This cover closes the rear half of a warehouse robot, from its middle (y = 0) round the back, from 34 mm above the floor up to a deck with 40 mm corners that rests on it at z = 154. Frame posts stand with their faces at x = ±378 and y = 598 and have M6 threads at z = 80: at y = 113, 294 and 512 on both sides, and at x = ±222 and ±329 behind. It must leave open the wheels up to y = 96 and z = 72, a battery door (x = ±211, z = 42 to 149, with a steel sill behind its lower edge), a 114 x 48 mm control panel on each side at y = 392, z = 97, with two M5 screws 110 apart and 31 below its centre, a 66 x 20 mm display at x = 282, z = 127 with M3 screws at 78 x 30, a 22 mm socket at x = -270, z = 97, and a 4 mm bumper lead in the lower edge at x = -380, y = 160; 300 are needed a year.

The skirt has to be one smooth wall with many openings, and 300 a year does not pay for a press tool. I cut it from 2 mm 5052 sheet as a flat strip about 1,920 x 120 mm, with every hole in it, and roll two corners of 40 mm outside radius. The posts' faces then put the outside at 760 mm wide.

Ten 6.6 mm holes meet the M6 threads. The battery door leaves only 5 mm of sheet above it and 8 mm below. That is acceptable because the deck stiffens the upper edge and the sill backs the lower one.

The wheel openings have 3 mm corners, and a 5.5 mm notch in the lower edge passes the bumper lead. The ends stop 0.6 mm short of the middle, half of a 1.2 mm seam. Cut edges that a hand can meet are broken by 0.3 mm; the upper edge stays square for its weld to the deck.

CAD program (build123d, mm):

```python
"""Rear skirt."""

from collections import namedtuple
from build123d import *

WIDTH, LENGTH, CORNER = 760, 1200, 40
SKIN = 2  # aluminium sheet of the covers
SEAM = 1.2  # between neighbouring covers
EDGE_BREAK = 0.3  # of the cut edges that a hand meets
SKIRT_Z = 34
DECK_Z = 157
DECK_T = 3
SKIRT_SCREW_Z = 80
END_SCREWS_X = (-329, -110, 110, 329)
SIDE_SCREWS_Y = (-512, -294, 294, 512)
WHEEL_SCREW_Y = 113
ARCH_Y, ARCH_Z = 96, 72  # half length and top of the wheel hatch's opening
BUMPER_LEAD_Y, BUMPER_NOTCH = 160, 5.5  # the strip's lead passes through the skirt behind it
PANEL_Z = 97
PANEL_Y = 392
PANEL_SIZE = (114, 48)
PANEL_SCREWS = ((-55, -31), (55, -31))
STOP_HOLE = 22.3
DOOR_X = 211
DOOR_Z = (42, 149)
DOOR_POST_X = 222
DISPLAY_X, DISPLAY_Z, DISPLAY_WINDOW, DISPLAY_PITCH = 282, 127, (66, 20), (78, 30)
SERVICE_X = -270
CLEAR = {3: 3.4, 4: 4.5, 5: 5.5, 6: 6.6, 8: 9, 12: 12.5, 18: 18.5}
UP = (0, 0, 1)
REAR = (0, 1, 0)
LEFT = (1, 0, 0)
SIDES = (-1, 1)  # the robot's right side, then its left
ABOVE, BELOW = (Align.CENTER, Align.CENTER, Align.MIN), (Align.CENTER, Align.CENTER, Align.MAX)


def at(point, z=UP, x=None):
    """A place whose z axis, and x axis if given, point as said."""
    return Plane(point, x_dir=x or ((0, 1, 0) if abs(z[0]) > 0.9 else (1, 0, 0)), z_dir=z).location


def facing(point, z):
    """A place on an upright wall: z looks out of it and y is up."""
    return at(point, z, (-z[1], z[0], 0))


def corners(pitch, z=0):
    return [Pos(i * pitch[0] / 2, j * pitch[1] / 2, z) for i in SIDES for j in SIDES]


def on(frames, places):
    """Each of the places in each of the frames."""
    return [frame * place for frame in frames for place in places]


def drill(places, d, depth):
    """Holes in the piece at hand, each down the z axis of its place."""
    with Locations(*places):
        Cylinder(d / 2, depth, align=BELOW, mode=Mode.SUBTRACT)


def outline(*points):
    """A sketch through the corners (x, y) or (x, y, radius)."""
    with BuildSketch() as sketch:
        Polygon(*[p[:2] for p in points], align=None)
        for x, y, radius in (p for p in points if len(p) > 2):
            fillet(sketch.vertices().sort_by_distance((x, y, 0))[0], radius)
    return sketch.sketch


def symmetric(*points):
    """The corners of one half, followed by their mirror images."""
    return [*points, *[(-p[0], *p[1:]) for p in reversed(points)]]


Fold = namedtuple("Fold", "plane path thickness radii")


def sheet_section(fold):
    path = [Vector(p) for p in fold.path]
    lefts = [(b - a).normalized().rotate(Axis.Z, 90) for a, b in zip(path, path[1:])]
    near, far = [tuple(path[0])[:2]], [tuple(path[0] + lefts[0] * fold.thickness)[:2]]
    for corner, a, b, radius in zip(path[1:], lefts, lefts[1:], fold.radii):
        outside = a.cross(b).Z > 0
        near.append((*tuple(corner)[:2], radius + fold.thickness * outside))
        far.append((*tuple(corner + (a + b) * fold.thickness)[:2], radius + fold.thickness * (not outside)))
    near.append(tuple(path[-1])[:2])
    far.append(tuple(path[-1] + lefts[-1] * fold.thickness)[:2])
    return fold.plane * outline(*near, *reversed(far))


def wrap(end, z, start, thickness, proud=0):
    """Sheet round the front (end -1) or the rear (1) of the body, from start on one side to start on the other."""
    x, y, radius = end * (WIDTH / 2 + proud), end * (LENGTH / 2 + proud), CORNER + proud - thickness
    return Fold(Plane.XY.offset(z), [(x, end * start), (x, y), (-x, y), (-x, end * start)], thickness, [radius] * 2)


SIDE_PANEL = facing((-WIDTH / 2, PANEL_Y, PANEL_Z), (-1, 0, 0))
LEFT_PANEL = facing((WIDTH / 2, PANEL_Y, PANEL_Z), LEFT)
DOOR = facing((0, LENGTH / 2, sum(DOOR_Z) / 2), REAR)
DOOR_SIZE = (2 * DOOR_X, DOOR_Z[1] - DOOR_Z[0])
DISPLAY = facing((DISPLAY_X, LENGTH / 2, DISPLAY_Z), REAR)
SERVICE = facing((SERVICE_X, LENGTH / 2, PANEL_Z), REAR)
POST_SCREWS = [facing((x, end * LENGTH / 2, SKIRT_SCREW_Z), (0, end, 0)) for end in SIDES for x in END_SCREWS_X if end < 0 or abs(x) > DOOR_X]
POST_SCREWS += [facing((side * WIDTH / 2, y, SKIRT_SCREW_Z), (side, 0, 0)) for side in SIDES for y in SIDE_SCREWS_Y]
SKIRT_SCREWS = POST_SCREWS + [facing((side * WIDTH / 2, end * WHEEL_SCREW_Y, SKIRT_SCREW_Z), (side, 0, 0)) for side in SIDES for end in SIDES]
SKIRT_SCREWS += [facing((side * DOOR_POST_X, LENGTH / 2, SKIRT_SCREW_Z), REAR) for side in SIDES]
PANEL_HOLES = [Pos(*p) for p in PANEL_SCREWS]
FRONT_SKIRT, REAR_SKIRT = [wrap(end, SKIRT_Z, SEAM / 2, SKIN) for end in SIDES]


def window(place, size, radius):
    """Cuts an opening through the cover at hand."""
    with BuildSketch() as opening:
        RectangleRounded(*size, radius)
    extrude(place * opening.sketch, amount=2 * SKIN, both=True, mode=Mode.SUBTRACT)


def cut_lower_edge(end):
    """The wheel arches, and the notch for the bumper's lead."""
    extrude(Plane.YZ * outline(*symmetric((ARCH_Y, 0), (ARCH_Y, ARCH_Z, 3))), amount=WIDTH, both=True, mode=Mode.SUBTRACT)
    with Locations((-end * WIDTH / 2, end * BUMPER_LEAD_Y, SKIRT_Z)):
        Box(2 * SKIN, BUMPER_NOTCH, BUMPER_NOTCH, align=ABOVE, mode=Mode.SUBTRACT)


def open_edges(skirt):
    """The cut edges of a skirt's three walls and two corners, inside and outside, but for the welded upper edge and the screw holes."""
    edges = [edge for face in skirt.faces().sort_by(SortBy.AREA)[-10:] for edge in face.edges()]
    return [edge for edge in edges if edges.count(edge) == 1 and edge.center().Z < DECK_Z - DECK_T - EDGE_BREAK and not (edge.is_closed and round(2 * edge.radius, 1) in CLEAR.values())]


with BuildPart() as skirt:
    extrude(sheet_section(REAR_SKIRT), amount=DECK_Z - DECK_T - SKIRT_Z)
    cut_lower_edge(1)
    window(SIDE_PANEL, PANEL_SIZE, 2)
    window(LEFT_PANEL, PANEL_SIZE, 2)
    window(DOOR, DOOR_SIZE, 4)
    window(DISPLAY, DISPLAY_WINDOW, 1.5)
    drill([p for p in SKIRT_SCREWS if p.position.Y > 0], CLEAR[6], SKIN)
    drill(on([SIDE_PANEL, LEFT_PANEL], PANEL_HOLES), CLEAR[5], SKIN)
    drill(on([DISPLAY], corners(DISPLAY_PITCH)), CLEAR[3], SKIN)
    drill([SERVICE], STOP_HOLE, SKIN)
    chamfer(open_edges(skirt), EDGE_BREAK)

result = skirt.part
```
